- Grips the ground and is the only cushion of a 6 kg robot that falls 3 m onto concrete.
- Design case: two wheels share 177 J, so 88 J each.
- Crush available: 33 mm from a tread radius of 77.5 mm, before a rigid flange meets the ground.
- The wheel bearings allow at most 6.9 kN a wheel.
- Hub: barrel of 27 mm radius and 23.5 mm length, tapering 0.6 degrees outward, with eight splines 2.6 mm wide to 29.5 mm radius. The tyre slides on from outside against a shoulder.
- A flat cap, 60 mm across and 2 mm thick, lies on the barrel's end and keeps the tyre on.
- Room along the axis: 33 mm from the shoulder; an arm swings beyond.
- Torque up to 7 N m. Rubble, mud, wet floors.
- Needed: 1,200 a year.

The tyre goes solid before the flange meets the ground. The draft of the cells makes spokes and webs 0.5 mm thicker at the inner face than at the outer. Folded flat there on the nave, of 31.6 mm radius, a web, the ring, a spoke, the rim and a stud take 2.6 + 3.6 + 3.6 + 2.6 + 6.5 = 18.9 mm, which leaves 27 mm of crush. Energy and crush so set a lowest stiffness of 2 × 88 J / (27 mm)² = 241 N/mm. The bearing limit sets a highest of (6.9 kN)² / (2 × 88 J) = 270 N/mm. I aim at 250 N/mm, which gives 26.5 mm and 6.6 kN. That is a narrow band; a press test must confirm both stiffness and crush.

Thinner walls miss this: spokes of 2.7 mm, webs of 1.8 mm and a rim of 2.1 mm, reckoned at 180 N/mm, would need 31 mm. Folded flat they take 2.3 + 3.2 + 3.2 + 2.4 + 6.5 = 17.6 mm, which leaves about 28 mm, 3 mm too little. Bending stiffness grows with the cube of the thickness, so the spokes are 3.05 mm, the webs 2.05 mm and the rim 2.35 mm, all at the outer face.

A solid tyre would be far too stiff, so eight equal sectors of open lattice carry a 2.35 mm rim. Main spokes are 3.05 mm and finer webs 2.05 mm. TPU of 64 Shore D makes such thin walls stiff enough. The cells run right through with 0.5 degree draft, so plain core pins form them.

The tread has three staggered rows of 24 studs, 6.5 mm high. Four mould slides form it; studs that lean away from a slide's pull get a flatter far flank so that they release. The outer face is dished around a 60.6 mm seat for the cap.

The part in CadQuery (millimetres):

```python
"""Tyre."""

from math import atan2, cos, degrees, hypot, radians, sin, tan
import cadquery as cq

wheel_r = 77.5
tyre_at, tyre_w = 21.5, 30
barrel_r = 27
hub_face = 45
spline_w = 2.6
spline_r = 29.5
cap_d = 60
draft = 0.6
sectors, rim_r, rim_t, ring_r, nave_r = 8, 71, 2.35, 49.5, 31.3
spoke_off, spoke_w, web_w, lattice_draft, lattice_corner = 4.9, 3.05, 2.05, 0.5, 0.8  # rim, spokes and webs as thick as 250 N/mm asks, at the outer face
ring_span, notch_r, notch_span = 15.5, 41, 19.5
dish_r, dish_depth = 46, 3.5
studs, stud_rows, stud_base, stud_tip = 24, (5.2, 15, 24.8), (9.4, 8), (4.7, 4)
stud_foot, stud_draft = rim_r - 0.6, 1
sides = (-1, 1)


def polar(r, angle):
    return r * cos(radians(angle)), r * sin(radians(angle))


def turn_z(body, angle):
    return body.rotate(cq.Vector(0, 0, 0), cq.Vector(0, 0, 1), angle)


def outer_face():
    return cq.Workplane("XY", origin=(0, 0, tyre_w))


def rounded(cell, radius):
    """The outline of a cell, with round corners."""
    return cell.outerWire().offset2D(-radius)[0].offset2D(radius)[0]


def bar(a, b, width):
    """A round-ended web from a to b, 1 mm deep."""
    return (
        outer_face()
        .pushPoints([((a[0] + b[0]) / 2, (a[1] + b[1]) / 2)])
        .slot2D(hypot(b[0] - a[0], b[1] - a[1]) + width, width, degrees(atan2(b[1] - a[1], b[0] - a[0])))
        .extrude(-1)
    )


def splined_barrel():
    """What the tyre sits on."""
    step = hub_face - tyre_at
    splines = (
        cq.Workplane("XY")
        .polarArray(spline_r - 2, 0, 360, sectors)
        .rect(4, spline_w)
        .extrude(step, taper=draft)
    )
    return cq.Workplane("XY").circle(barrel_r).extrude(step, taper=draft).union(splines)


def tyre_cells():
    """The open cells of one sector, on the outer face."""
    half = 180 / sectors
    inner, outer = ring_r - spoke_w / 2, ring_r + spoke_w / 2
    sector = (
        outer_face()
        .moveTo(*polar(outer, -ring_span))
        .threePointArc((outer, 0), polar(outer, ring_span))
        .tangentArcPoint(polar(inner, ring_span), relative=False)
        .threePointArc((inner, 0), polar(inner, -ring_span))
        .tangentArcPoint(polar(outer, -ring_span), relative=False)
        .close()
        .extrude(-1)
    )
    sector = sector.union(bar(polar(notch_r, notch_span), polar(notch_r, 2 * half - notch_span), spoke_w))
    for s in sides:
        sector = (
            sector
            .union(bar((ring_r, s * spoke_off), (rim_r - rim_t / 2 - 0.8, s * spoke_off), spoke_w))
            .union(bar(polar(ring_r, s * ring_span), polar(notch_r, s * notch_span), spoke_w - 0.4))
            .union(bar(polar(ring_r, s * (ring_span - 1)), polar(rim_r - rim_t, s * (half - 0.3)), web_w))
            .union(bar(polar(notch_r, s * (notch_span + 0.5)), polar(nave_r - 0.6, s * 1.5), web_w))
        )
    cells = outer_face().circle(rim_r - rim_t).circle(nave_r).extrude(-1)
    for k in range(sectors):
        cells = cells.cut(turn_z(sector, 360 / sectors * k))
    return [
        rounded(cell, lattice_corner)
        for cell in cells.faces(">Z").vals()
        if cell.Area() > 15 and -1 < degrees(atan2(cell.Center().y, cell.Center().x)) < 2 * half - 1
    ]


def drafted(cell):
    """A cell through the tyre, narrowing away from the outer face."""
    foot = cell.offset2D(-tyre_w * tan(radians(lattice_draft)), "intersection")[0]
    return cq.Solid.makeLoft([cell, foot.translate(cq.Vector(0, 0, -tyre_w))], True)


def stud(turn):
    """The four slides of the tread draw along x and y."""
    lean = (turn + 45) % 90 - 45  # at 45 degrees it lies on the parting; nearer the pull, its far flank is filled out until it draws
    fill = max((wheel_r - stud_foot) * tan(radians(abs(lean) + stud_draft)) - (stud_base[1] - stud_tip[1]) / 2, 0) * (abs(lean) < 45)
    sections = []
    for (length, width), r, more in ((stud_base, stud_foot, fill), (stud_tip, wheel_r, 0)):
        ahead, behind = width / 2 + more * (lean > 0), -width / 2 - more * (lean < 0)
        points = [(0, -length / 2), (ahead, -length / 4), (ahead, length / 4), (0, length / 2), (behind, length / 4), (behind, -length / 4)]
        sections.append(cq.Wire.makePolygon([cq.Vector(r, y, z) for y, z in points], close=True))
    return turn_z(cq.Solid.makeLoft(sections, True), turn)


def tyre_dish():
    step = hub_face - tyre_at
    return (
        cq.Workplane("XZ")
        .polyline([(0, step), (cap_d / 2 + 0.3, step), (cap_d / 2 + 0.3, tyre_w - dish_depth), (nave_r + 1, tyre_w - dish_depth), (dish_r, tyre_w), (0, tyre_w)])
        .close()
        .revolve(360, (0, 0, 0), (0, 1, 0))
    )


cells = [turn_z(cell, 360 / sectors * k) for cell in map(drafted, tyre_cells()) for k in range(sectors)]
tread = [
    stud(360 / studs * (k + row % 2 / 2)).translate(cq.Vector(0, 0, z))
    for row, z in enumerate(stud_rows)
    for k in range(studs)
]

result = (
    cq.Workplane("XY")
    .circle(rim_r)
    .extrude(tyre_w)
    .cut(cq.Workplane(obj=cq.Compound.makeCompound(cells)))
    .cut(splined_barrel())
    .cut(tyre_dish())
    .union(cq.Workplane(obj=cq.Compound.makeCompound(tread)))
)
```
